In a robot's wrist joint, this ring clamps a bearing's inner ring to a fixed gear housing and holds the seal that keeps the grease in.

- Datum: the housing's seat on the forearm, z = 0, positive toward the wrist.
- Housing: M46 × 1 female thread, ending at z = 16.2; 45 mm bore.
- Crossed roller bearing 50 × 66 × 8; its inner ring ends at z = 16.5 and takes a shoulder of at most 54 mm across.
- Seal 30 × 37 × 4; it runs on a sleeve that turns with the wrist, from z = 13.7 to 18.5.
- Turning neighbours: the gear's cup up to z = 10.6; the wrist's floor from z = 18.5; the wrist's wall, 61 mm across.
- Axial load about 270 N, either way, with vibration.
- It must be tightened through the housing's bore, from the forearm's side, before the cup goes in.
- 200 a year.

Only 7.9 mm lies between the turning cup and the turning wrist. The ring takes 6.4 mm of it, from z = 11.6 to 18, with 1 mm free toward the cup and 0.5 mm toward the wrist.

It screws into the housing. Its M46 × 1 thread is 3.4 mm long and ends in a relief, so that the flange can seat fully. That flange, 54 mm across and 1.5 mm thick, lands on the inner ring at z = 16.5. The housing ends 0.3 mm earlier, so all the clamping goes to the bearing. The flange is as wide as the largest shoulder that the inner ring takes, since a wider one may rub on the bearing's seal. Its chamfer ends the face at 53.4 mm, which leaves room for the tolerance of turning.

A plain 37 mm bore takes the seal, which is pressed in flush with the end toward the wrist, so that its lip runs on the sleeve. Four holes of 2 mm on a 41 mm circle face the forearm, within the 45 mm bore, where a pin spanner reaches them. Thread sealant stops grease along the thread and keeps it from loosening.

C45 suits a thin flange and a fine thread. The ring is turned from hollow bar and blackened.

The model, in build123d:

```python
"""J5 lock ring."""

import math
from collections import namedtuple
from build123d import *

LEAD_IN = 0.5
FORK_GAP = 2


def polar(r, angle, about=(0, 0)):
    return about[0] + r * math.cos(math.radians(angle)), about[1] + r * math.sin(math.radians(angle))


def ring_of(d, count, first=None, about=(0, 0)):
    """Evenly spaced spots on a circle; by default they straddle the axes."""
    return [polar(d / 2, (180 / count if first is None else first) + 360 * k / count, about) for k in range(count)]


PITCH_OF = {3: 0.5, 4: 0.7, 5: 0.8, 6: 1, 8: 1.25}
Cup = namedtuple("Cup", "size outside thick spigot bolts reach boss taps pin room cam")
CUP_17 = Cup(size=17, outside=60, thick=6.5, spigot=(48, 2.5), bolts=(54, 16, 3), reach=20, boss=(27.2, 10, 4.5), taps=(19, 6, 5), pin=21, room=45, cam=(6.5, 18, 12))
DIAPHRAGM = 2.4
SHIM = 0.2  # a friction shim (0.5 against 0.15 bare) lets the cups' small bolt circles hold three times their peak torque
Belt = namedtuple("Belt", "pitch width face back line flange deep root flare tip")
HTD_3M = Belt(pitch=3, width=9, face=10, back=1.2, line=0.38, flange=1, deep=1.3, root=1.03, flare=9, tip=0.25)
Pulley = namedtuple("Pulley", "belt teeth bore hub recess", defaults=[None, 0])  # hub: on a hollow shaft, its outside, screw circle and count; recess: for the boss of a gear's seal
PULLEY_36 = Pulley(HTD_3M, 36, 8, recess=21)
Gear = namedtuple("Gear", "cup flange thick bolts pilot wall bearing front tail floor pulley stand clamp lock spacer seals ports grease")
J5_GEAR = Gear(CUP_17, flange=68, thick=7, bolts=(60, 8, 3, 0), pilot=54, wall=5, bearing=(50, 66, 8), front=(10, 19, 5), tail=(5, 10, 4), floor=9.3, pulley=PULLEY_36,
               stand=3, clamp=8, lock=(46, 1, 2), spacer=0, seals=((30, 37, 4), (10, 14, 3)), ports=(42.5, 2, 4, 90), grease=10)
RING_LIP = 1.5
LOCK_LENGTH = 6.4
LOCK_RIM = 2  # beyond the bearing's bore, in radius: the largest shoulder that its inner ring takes
LOCK_RELIEF = 1.5
LOCK_PINS = (4, 2)
DIAPHRAGM_ROOM = 1


def cup_floor(g):
    return g.cup.reach - g.thick + SHIM


def bearing_span(g):
    """Where the output bearing begins and ends along its gear."""
    start = g.wall + FORK_GAP + RING_LIP
    return start, start + g.bearing[2]


def lock_span(g):
    """The room for the lock ring, behind the cup's diaphragm."""
    start = cup_floor(g) - SHIM - DIAPHRAGM + DIAPHRAGM_ROOM
    return start, start + LOCK_LENGTH


def is_nut(g):
    """Whether a lock ring screws over the housing's end; this one screws into it."""
    return g.lock[0] > g.cup.room + 2 * g.lock[1]


def polygon(points, on=Plane.XY):
    return Wire.make_polygon([on.from_local_coords(p) for p in points])


def spun(profile):
    """The solid of a half section (r, z) about z."""
    return Solid.revolve(Face(polygon(profile, Plane.XZ)), 360, Axis.Z)


Cut = namedtuple("Cut", "kind way at spots d depth above cored island frame", defaults=[0, None])
WAYS = {"+X": (1, 0, 0), "-X": (-1, 0, 0), "+Y": (0, 1, 0), "-Y": (0, -1, 0), "+Z": (0, 0, 1), "-Z": (0, 0, -1)}
DRILL_POINT, JIG_POINT = 140, 118  # what lies aslant is drilled through a jig


def point(way, at, spot):
    """A spot on a face; its two figures are the other two of x, y and z, in that order."""
    k = "XYZ".index(way[1])
    return Vector(*spot[:k], at, *spot[k:])


def on_face(way, at, spot=(0, 0), x_way=None):
    return Plane(point(way, at, spot), x_dir=x_way or ((0, 1, 0) if way[1] == "X" else (1, 0, 0)), z_dir=WAYS[way]).location


def drilled(way, at, spots, d, depth, above=1):
    return Cut("drill", way, at, spots, d, depth, above, 0)


def place_of(cut, spot):
    return (Location() if cut.frame is None else cut.frame) * on_face(cut.way, cut.at, spot)


def cutter(cut):
    r, deep = cut.d / 2, cut.depth
    tip = lambda radius: radius / math.tan(math.radians((DRILL_POINT if cut.frame is None else JIG_POINT) / 2))
    if cut.kind == "tap":
        core, full = r - PITCH_OF[cut.d] / 2, deep + 3 * PITCH_OF[cut.d]
        wall = [(r, cut.above), (r, -deep), (core, -deep), (core, -full), (0, -full - tip(core))]
    elif cut.kind == "bore":
        wall = [(r + LEAD_IN + cut.above, cut.above), (r, -LEAD_IN), (r, -deep), (0, -deep)]
    elif cut.island:
        inner = cut.island / 2
        return spun([(inner - LEAD_IN, cut.above), (r, cut.above), (r, -deep), (inner, -deep), (inner, -LEAD_IN), (inner - LEAD_IN, 0)])
    elif cut.kind == "sink":
        wall = [(r, cut.above), (r, 0), (0, -r)]
    else:
        wall = [(r, cut.above), (r, -deep), (0, -deep - (0 if cut.kind == "mill" else tip(r)))]
    return spun([(max(r, cut.island / 2), z) for r, z in [(0, cut.above), *wall]])


def machine(cuts):
    """Cuts these features into the part that is being built: seats first, then holes."""
    for kinds in (("mill",), ("bore",), ("drill", "tap", "ream"), ("sink",)):
        tools = [tool.moved(place_of(cut, spot)) for cut in cuts.values() if cut.kind in kinds for tool in [cutter(cut)] for spot in cut.spots]
        if tools:
            add(tools, mode=Mode.SUBTRACT)


def broken(profile, size=LEAD_IN):
    """An anticlockwise half section with its outer corners chamfered."""
    out = []
    for before, here, after in zip(profile[-1:] + profile, profile, profile[1:] + profile[:1]):
        a, b = Vector(here) - Vector(before), Vector(after) - Vector(here)
        if here[0] > 0 and a.normalized().cross(b.normalized()).Z > 0.99:
            cut = min(size, a.length / 3, b.length / 3)
            out += [(round(p.X, 4), round(p.Y, 4)) for p in (Vector(here) - a.normalized() * cut, Vector(here) + b.normalized() * cut)]
        else:
            out.append(here)
    return out


def lock_face(g):
    """The face of a lock ring that looks at the cup."""
    return lock_span(g)[1] - g.seals[0][2] if is_nut(g) else lock_span(g)[0]


def lock_thread(g):
    """From its mouth or tip to its relief."""
    return (bearing_span(g)[1], lock_face(g) - LOCK_RELIEF) if is_nut(g) else (lock_face(g), bearing_span(g)[1] - LOCK_RELIEF)


def lock_ring_profile(g, blank=False):
    """In its gear's frame; its bore holds the output seal. blank: before the thread and its relief are cut."""
    (thread, pitch, _), bore, rim, back, face, (start, relief) = g.lock, g.seals[0][1] / 2, g.bearing[0] / 2 + LOCK_RIM, lock_span(g)[1], lock_face(g), lock_thread(g)
    if is_nut(g):
        core, root = (thread - pitch) / 2, thread / 2 + 0.1
        profile = broken([(core, start), (rim, start), (rim, back), (bore, back), (bore, face), (core, face)], 0.3)
        return profile if blank else [(thread / 2, start), *profile[2:-1], (root, face), (root, relief), (thread / 2, relief)]
    corner, root = (thread / 2, relief + LOCK_RELIEF), thread / 2 - 0.7 * pitch
    profile = broken([(bore, face), (thread / 2, face), corner, (rim, corner[1]), (rim, back), (bore, back)], 0.3)
    k = profile.index(corner)
    return profile if blank else [*profile[:k], (thread / 2, relief), (root, relief), (root, corner[1]), *profile[k + 1:]]


def lock_ring_cuts(g):
    """A pin spanner reaches them through the housing, before the cup goes in."""
    circle = (g.seals[0][1] + g.cup.room) // 2
    return {"spanner holes": drilled("-Z", lock_face(g), ring_of(circle, LOCK_PINS[0]), g.lock[2], LOCK_PINS[1])}


profile = lock_ring_profile(J5_GEAR)
cuts = lock_ring_cuts(J5_GEAR)

with BuildPart() as part:
    with BuildSketch(Plane.XZ):
        Polygon(*profile, align=None)
    revolve(axis=Axis.Z)
    machine(cuts or {})

result = part.part
```
